Cover the electronics of a dry-weather drone, 50 a year, with a shell that stands on a deck whose top is at z = 2.5 (mm from the deck's underside and centre, x forward, y left), held by M3 screws from below at (±97, ±25) and located by 5.6 mm holes at (45, ±101.5) and (−45, −101.5). Arm roots 50 wide leave along the 45° diagonals up to z = 65, leg bosses 38 wide leave at both sides up to 62.5, and a battery tray lies at z = 116 over plugs that hands must reach and two 26 × 20 sockets at x = ±78. It carries a 75 g camera on a stalk 91 mm out from each side (screws at x = 48, z = 18 and 56), a mast bracket on the right (x = −52, z = 26 and 60), a nose (y = ±50, z = 15 and 55), an M12 button at the back (y = 30, z = 99), and two blade antennas at the back (M3 screws at y = ±66, z = 82 and y = ±74.6, z = 93, each with its thin lead midway between them). The stalk leads (x = 48, z = 33) and the mast lead (x = −52, z = 40) need 8 mm ways; the parachute's 2.5 mm lead comes in through the left side at x = −47, z = 12.

Fifty shells a year with this many openings suit nylon powder printing, which needs no mould. The wall is 2 mm, measured level, and the shell is painted. Where the sides flare out, that leaves 1.7 mm square to the surface, and 1.1 mm in the shallow panel over each leg; both still print, and nothing is fixed there.

A 2 mm wall would flex under a camera held 91 mm out. Behind each stalk and the mast bracket I therefore thicken it to 8 mm over a width of 26 mm. These buttresses stand on the deck, and a 5 mm peg under each enters its hole. The screws go in from inside, with their heads sunk 3 mm.

Arches 51 mm wide clear the arm roots by 0.5 mm a side and by 3 mm above. The roof ends at z = 114, 2 mm under the tray. It has a 128 × 176 mm opening for hands and a 188 × 24 mm slot that clears the sockets. Five slots in the back let warm air out. Four blocks on the front and back walls hold melted-in M3 inserts for the deck screws.

CAD program (FreeCAD, mm):

```python
"""Canopy."""

import math
import FreeCAD as App
import Part
from FreeCAD import Vector

UP = (0, 0, 1)
FORE = (1, 0, 0)
AFT = (-1, 0, 0)
RIGHT = (0, -1, 0)
CLEAR = {2.2: 2.5, 2.5: 2.9, 2.9: 3.3, 3: 3.4, 4: 4.5, 5: 5.5}


def four(u, v):
    return [(u, v), (-u, v), (-u, -v), (u, -v)]


PLATE = 2.5
DECK_GAP = 60
FLOOR, CEILING, DECK_TOP = PLATE, PLATE + DECK_GAP, 2 * PLATE + DECK_GAP
EAR_WIDTH = 50
ARM_ANGLES = (-45, 45, 135, -135)  # front right, front left, rear left, rear right
WALL, COVER_R, COVER_HALF, COVER_SIDE, ROOF = 2, 7, 104, 106, 114
CANOPY_ROWS = [(FLOOR, COVER_HALF, COVER_HALF, COVER_SIDE, 128), (70, COVER_HALF, COVER_HALF, COVER_SIDE, 128),
               (99, COVER_HALF, COVER_HALF, 124, 138), (ROOF, COVER_HALF, COVER_HALF, 124, 138)]
CANOPY_SCREWS = four(97, 25)
BUTTRESS_W = 26
BUTTRESS_Y = 98
PEG_Y = 101.5
PEG_D = 5
NOSE_SCREWS = [(y, z) for y in (-50, 50) for z in (15, 55)]
BUTTON_AT, VENT_LEVELS = (30, 99), (22, 30, 38, 46, 54)
BLADE_FOOT = (66, 82)
BLADE_LEAN = 38
BLADE_SCREWS = (0, 14)
ROOF_OPENING, PLUG_OPENING = (128, 176), (188, 24)  # the battery tray covers the first; every lead of the canopy unplugs there
LEAD_WAY_D = 8  # wide enough for a four-pole JST GH plug
SIDE_PANEL = (-34, 34, 73, 96)
SEAM_DEPTH = 0.6
STALK_X, STALK_SCREWS = 48, (18, 56)
STALK_WAY = [(STALK_X, 96, 33), (STALK_X, 122, 33), (STALK_X, 155, 90), (STALK_X, 173, 114), (80, 197, 166), (80, 197, 174)]
MAST_AT = (-55, -166)
MAST_FOOT = 120
BRACKET_X = -52
BRACKET_SCREWS = (26, 60)
BRACKET_WAY = [(BRACKET_X, -96, 40), (BRACKET_X, -121, 40), (-54, -137, 77), (*MAST_AT, 113), (*MAST_AT, MAST_FOOT + 6)]
ROOT_R = 158
ROOT_BACK = 112
LEG_BOSS_R = 19
TRIGGER_LEAD = (-47, 12)


def rod(start, end, d):
    way = Vector(*end) - Vector(*start)
    return Part.makeCylinder(d / 2, way.Length, Vector(*start), way)


def slab(x0, x1, y0, y1, z0, z1, angle=0):
    box = Part.makeBox(abs(x1 - x0), abs(y1 - y0), abs(z1 - z0), Vector(min(x0, x1), min(y0, y1), min(z0, z1)))
    return box.rotated(Vector(0, 0, 0), Vector(0, 0, 1), angle)


def drill(at, along, d, depth):
    return Part.makeCylinder(d / 2, depth, Vector(*at), Vector(*along))


def shape(points, radius):
    """A closed outline with rounded corners."""
    corners = []
    for before, point, after in zip(points[-1:] + points[:-1], points, points[1:] + points[:1]):
        a = (before - point).normalize()
        b = (after - point).normalize()
        half = a.getAngle(b) / 2
        reach = radius / math.tan(half)
        middle = (a + b).normalize() * (radius / math.sin(half) - radius)
        corners.append((point + a * reach, point + middle, point + b * reach))
    edges = []
    for (start, middle, end), (following, *_) in zip(corners, corners[1:] + corners[:1]):
        edges.append(Part.Arc(start, middle, end).toShape())
        edges.append(Part.LineSegment(end, following).toShape())
    return Part.Wire(edges)


def octagon(front, back, side, corner):
    c = corner * math.sqrt(2)
    return [(front, front - c), (front, c - front), (c - side, side), (side - c, side), (-back, c - back), (-back, back - c), (side - c, -side), (c - side, -side)]


def cover(rows, wall=0):
    outlines = [shape([Vector(x, y, z) for x, y in octagon(*(size - wall for size in sizes))], COVER_R - wall) for z, *sizes in rows]
    faces = []
    for face in Part.makeLoft(outlines, True, True).Faces:
        if face.BoundBox.XLength < 0.1:  # the front and the back are flat from floor to roof
            points = [v.Point for v in face.OuterWire.OrderedVertexes]
            face = Part.Face(Part.makePolygon(points + points[:1]))
        faces.append(face)
    return Part.Solid(Part.Shell(faces))


def oblong(corner, u, v, radius):
    """A rounded rectangle with the sides u and v from its corner."""
    return Part.Face(shape([corner, corner + u, corner + u + v, corner + v], radius))


BUTTRESSES = [(STALK_X - 3, 1), (STALK_X - 3, -1), (BRACKET_X + 7, -1)]
BLADES = [App.Placement(Vector(-COVER_HALF, side * BLADE_FOOT[0], BLADE_FOOT[1]), App.Rotation(Vector(1, 0, 0), -side * BLADE_LEAN)) for side in (-1, 1)]
BLADE_LEAD = sum(BLADE_SCREWS) / 2
WALL_SCREWS = [(STALK_X, side, z) for side in (1, -1) for z in STALK_SCREWS] + [(BRACKET_X, -1, z) for z in BRACKET_SCREWS]
WALL_SCREW_SINK = 3


def side_panel():
    """A shallow recess in the canopy's flare, over the leg."""
    (low, *_, inner, _), (high, *_, outer, _) = CANOPY_ROWS[1:3]
    slope = Vector(0, outer - inner, high - low)
    x0, x1, z0, z1 = SIDE_PANEL
    depth = Vector(*FORE).cross(slope).normalize() * SEAM_DEPTH
    corner = Vector(x0, inner, low) + slope * ((z0 - low) / (high - low))
    panel = oblong(corner - depth, Vector(x1 - x0, 0, 0), slope * ((z1 - z0) / (high - low)), 5)
    return panel.extrude(depth * 2)


BUTTON_D = 12

room = [(FLOOR - 1, *CANOPY_ROWS[0][1:]), *CANOPY_ROWS[1:-1], (ROOF - WALL, *CANOPY_ROWS[-1][1:])]
canopy = cover(CANOPY_ROWS).cut(cover(room, WALL)).removeSplitter()
for angle in ARM_ANGLES:
    canopy = canopy.cut(slab(ROOT_BACK - 6, ROOT_R, -EAR_WIDTH / 2 - 0.5, EAR_WIDTH / 2 + 0.5, 0, DECK_TOP + 3, angle))
for angle in (0, 180):
    canopy = canopy.cut(slab(-LEG_BOSS_R - 0.6, LEG_BOSS_R + 0.6, COVER_SIDE - 4, COVER_SIDE + 4, 0, CEILING + 1, angle))
for x, y in CANOPY_SCREWS:
    canopy = canopy.fuse(slab(x - math.copysign(4.5, x), math.copysign(COVER_HALF - 1, x), y - 4.5, y + 4.5, FLOOR, FLOOR + 9)).removeSplitter()
for x, side in BUTTRESSES:
    canopy = canopy.fuse(slab(x - BUTTRESS_W / 2, x + BUTTRESS_W / 2, side * BUTTRESS_Y, side * (COVER_SIDE - 0.5), FLOOR, ROOF - 1)).removeSplitter()
    canopy = canopy.fuse(rod((x, side * PEG_Y, FLOOR), (x, side * PEG_Y, 0.3), PEG_D)).removeSplitter()

cuts = [drill((*p, FLOOR), UP, 4, 7.5) for p in CANOPY_SCREWS]
for length, width in (ROOF_OPENING, PLUG_OPENING):
    opening = oblong(Vector(-length / 2, -width / 2, ROOF - WALL), Vector(length, 0, 0), Vector(0, width, 0), 3)
    cuts.append(opening.extrude(Vector(0, 0, WALL)))
for angle in (0, 180):
    cuts.append(side_panel().rotated(Vector(0, 0, 0), Vector(0, 0, 1), angle))
cuts.append(oblong(Vector(COVER_HALF - WALL, -34, 14), Vector(0, 68, 0), Vector(0, 0, 70), 10).extrude(Vector(2 * WALL, 0, 0)))
cuts += [drill((COVER_HALF, y, z), AFT, CLEAR[2.9], WALL) for y, z in NOSE_SCREWS]
for z in VENT_LEVELS:
    vent = oblong(Vector(-COVER_HALF - WALL, -30, z - 1.5), Vector(0, 60, 0), Vector(0, 0, 3), 1.4)
    cuts.append(vent.extrude(Vector(2 * WALL, 0, 0)))
cuts.append(drill((-COVER_HALF, *BUTTON_AT), FORE, BUTTON_D + 0.3, WALL))
cuts += [drill(blade.multVec(Vector(0, 0, z)), FORE, CLEAR[3], WALL) for blade in BLADES for z in (*BLADE_SCREWS, BLADE_LEAD)]
cuts += [drill((x, side * BUTTRESS_Y, z), (0, side, 0), d, depth) for x, side, z in WALL_SCREWS for d, depth in ((CLEAR[2.9], 10), (6.2, WALL_SCREW_SINK))]
cuts += [drill((STALK_X, side * BUTTRESS_Y, STALK_WAY[0][2]), (0, side, 0), LEAD_WAY_D, 10) for side in (1, -1)]
cuts.append(drill((BRACKET_X, -BUTTRESS_Y, BRACKET_WAY[0][2]), RIGHT, LEAD_WAY_D, 10))
trigger_way = oblong(Vector(TRIGGER_LEAD[0] - 2.5, COVER_SIDE - WALL, -5), Vector(5, 0, 0), Vector(0, 0, TRIGGER_LEAD[1] + 7.5), 2)
cuts.append(trigger_way.extrude(Vector(0, 2 * WALL, 0)))
for cut in cuts:
    canopy = canopy.cut(cut)

result = canopy.removeSplitter()
Part.show(result)
```
